- This part holds the rear ends of 24 copper fingers on the contact arm of a 12 kV breaker. They grip the cubicle's fixed contact when the breaker is plugged in. Datum: the end face of the contact arm.
- Arm: its end is 35 mm across with a bore of 14. An M12 stud comes out of the bore. A nut on a washer 29 across clamps this part to the face, after the fingers are on.
- In the face is a hole for a 3 mm pin, 12.5 from the axis.
- Fingers: 3 thick, every 15°. Each has a notch, open toward the axis, from 0 to 2.6 ahead of the datum; its floor is 21.5 from the axis, and it is at least 2 deep. Behind the datum the fingers lie on the arm, which feeds them.
- A ring-shaped spring lies round the fingers here and reaches in to 28.5 from the axis.
- Load: plugging in pushes with up to 150 N on the 24 fingers together, pulling out likewise.
- Indoors; the fingers carry 630 A at 50 Hz.
- 7,200 a year.

Each finger must be kept in its place round the arm and along it, yet be free to tilt. A flat comb does both. It is a disc 2.5 thick with 24 slots 3.2 wide, which leave a finger 0.1 on each side. The slots' floors are 21 from the axis, so the disc's edge there reaches at least 1.5 into the fingers' notches and takes the 150 N, about 6 N a finger.

The notches' floors are 21.5 from the axis, so the fingers have 0.5 of play toward it. Slots that ended at 21.5 too would leave none, and a comb a little off centre would then hold the fingers on one side off the arm that feeds them.

Nor would one pin centre the comb: it could swing about the pin until the stud stopped it. With 0.25 round the stud in the middle hole and 1 in the arm's bore, that is up to 1.25 off the arm's centre, more than the play. So opposite the pin's hole the comb has one of 3.2, for a second 3 mm pin, driven in flush with the comb. I ask the arm's designer for the hole in the arm's face that this pin is pressed into: 2.98 across, as deep as the first and opposite it, 12.5 from the axis. The two pins keep the comb within about 0.1 of centre, well inside that play.

The teeth between the slots end at a diameter of 55. That is 1 inside the ring-shaped spring, which would otherwise ride on them instead of on the fingers.

The middle hole, 12.5, passes the M12 stud. The nut is tightened with the fingers already on, and would drag the comb round with them. The pins prevent that; the first one's hole is reamed to 2.98 for a press fit.

I cut the disc from stainless sheet, grade 304, by laser and tumble it. This grade doesn't rust indoors and is hardly magnetic, as ferritic stainless steel would be, so the field between the fingers hardly warms it.

CAD program (FreeCAD, mm):

```python
"""Tulip spider."""

import FreeCAD as App
import Part
from FreeCAD import Vector

SEAT = 0.01  # the first pin's hole is twice this under the pin's 3 mm, for a press fit
CONTACT_D = 35
FINGERS = 24
FINGER_T = 3
FINGER_PLAY = 0.5  # toward the axis: the slots go in this much deeper than the floors of the fingers' notches
SPIDER_T = 2.5
SPIDER_PIN_R = 12.5
SPIDER_PIN_HOLE = 3 - 2 * SEAT
SECOND_PIN_HOLE = 3.2  # opposite the first; it keeps the comb from swinging off centre


def finger_comb(bore, floor):
    comb = Part.makeCylinder(floor + 6, SPIDER_T)
    width = FINGER_T + 0.2
    slot = Part.makeBox(10, width, SPIDER_T, Vector(floor - FINGER_PLAY, -width / 2, 0))
    slots = [slot.rotated(Vector(0, 0, 0), Vector(0, 0, 1), i * 360 / FINGERS) for i in range(FINGERS)]
    return comb.cut([Part.makeCylinder(bore / 2, SPIDER_T)] + slots)


part = finger_comb(12.5, CONTACT_D / 2 + 4)
part = part.cut(Part.makeCylinder(SPIDER_PIN_HOLE / 2, SPIDER_T, Vector(SPIDER_PIN_R, 0, 0)))
part = part.cut(Part.makeCylinder(SECOND_PIN_HOLE / 2, SPIDER_T, Vector(-SPIDER_PIN_R, 0, 0)))

result = part
Part.show(result)
```
